The fixed bearing of a servo motor's shaft, a 6202 (15 × 35 × 11), must keep its seat in an aluminium flange that reaches 100 °C. Design what goes between them.

Datum is the floor of the flange's bore, which is 39 JS7, about 12 mm deep and open to the rear, in a hub 44 mm outside. The bearing's front face lies 1.0 mm behind the datum, and it goes in from the rear. A bevelled bore circlip, 1.5 thick with a 15° bevel, closes behind it. Ahead of the datum sits a 30 mm shaft seal, which needs a stop.

The bearing carries 415 N radially. Thrust is 98 N inward, and 138 N outward including preload; the outer ring may have no lost motion. The rotor's end turns 17.7 mm behind the datum. The stator's resin, 37.8 mm across inside, begins 15.4 mm behind it.

Quantity: 20,000 a year.

Steel grows with the bearing, so the ring keeps its fit while the aluminium outside expands. I turn the sleeve from free-cutting steel tube, with outside, bore, lip and groove in one chucking so that they run true.

The outside is 39.07 mm. Limits of ±0.0125 on both pieces take 0.025 of the 0.07 interference, and 80 K of heating takes 0.032. The remaining 0.013 mm must hold the inward thrust, since nothing else stops the sleeve on that side.

The bore is 35.035 mm; pressing in closes it by about 0.02, which leaves a thin film for retaining compound. A 1 mm lip, open to 28 mm, locates the bearing and also stops the 30 mm seal.

The circlip groove is 37.2 mm across and starts 0.2 mm under the bearing's rear face. Its far wall slopes at 15°, so the circlip wedges the ring against the lip. Seated at 36.7 mm, it can spread another 0.25 mm a side, which takes up 0.07 mm; a 6202 may be 0.12 mm under its width. So the ring must be held against the lip until the retaining compound has set. The bond then keeps a narrow ring from moving: 98 N on some 1,100 mm² is under 0.1 N/mm². At 14.7 mm long, the sleeve leaves a firm shoulder behind the groove and clears the rotor by 3 mm and the resin by 0.7 mm.

CAD program (CadQuery, mm):

```python
"""Front sleeve. The fixed bearing is bonded in steel, which grows with it, and is wedged between lip and circlip.

The sleeve is built from the floor of the flange's bore, with Z to the rear.
A name that ends in _Z is a distance behind the flange's mounting face, which lies 0.8 ahead of that floor.
"""

import math
import cadquery as cq

LEAD_IN = 0.4  # chamfer at the mouth of the bore
BOSS_H = 6.5
SEAL_DEPTH = 7.3
SEAL_STOP_D = 28
FRONT_BEARING, FRONT_BEARING_Z = (15, 35, 11), 1.8  # 6202, the fixed bearing
FRONT_SLEEVE_D, FRONT_SLEEVE_Z, FRONT_SLEEVE_L = 39, SEAL_DEPTH - BOSS_H, 14.7
FRONT_SLEEVE_PRESS = 0.07  # this fit alone holds the shaft against inward thrust, also when the flange is hot
BORE_CLIP_T = 1.5
BEVEL = 15
BEVEL_FROM_D = 34.2
BORE_CLIP_GROOVE, BORE_CLIP_TAKE_UP = 37.2, 0.2  # the groove begins so far under the ring's face
COLLAR_Z = FRONT_BEARING_Z + FRONT_BEARING[2]
SLEEVE_CHAMFER = 0.5
SLEEVE_PLAY = 0.035


def slope(degrees):
    return math.tan(math.radians(degrees))


def revolved(*points):
    """A round body from its half section (radius, z)."""
    return cq.Workplane("XZ").polyline(points).close().revolve(360, (0, 0), (0, 1))


def bevel_at(radius):
    """Height of the bore circlip's bevel over the bearing's face."""
    return BORE_CLIP_T - (radius - BEVEL_FROM_D / 2) * slope(BEVEL)


r, bore, groove, stop = (FRONT_SLEEVE_D + FRONT_SLEEVE_PRESS) / 2, (FRONT_BEARING[1] + SLEEVE_PLAY) / 2, BORE_CLIP_GROOVE / 2, SEAL_STOP_D / 2
lip, face = FRONT_BEARING_Z - FRONT_SLEEVE_Z, COLLAR_Z - FRONT_SLEEVE_Z

sleeve = revolved((stop, 0), (r - SLEEVE_CHAMFER, 0), (r, SLEEVE_CHAMFER), (r, FRONT_SLEEVE_L), (bore + LEAD_IN, FRONT_SLEEVE_L), (bore, FRONT_SLEEVE_L - LEAD_IN), (bore, lip), (stop, lip))
sleeve = sleeve.cut(revolved((stop, face - BORE_CLIP_TAKE_UP), (groove, face - BORE_CLIP_TAKE_UP), (groove, face + bevel_at(groove)), (stop, face + bevel_at(stop))))

result = sleeve
```
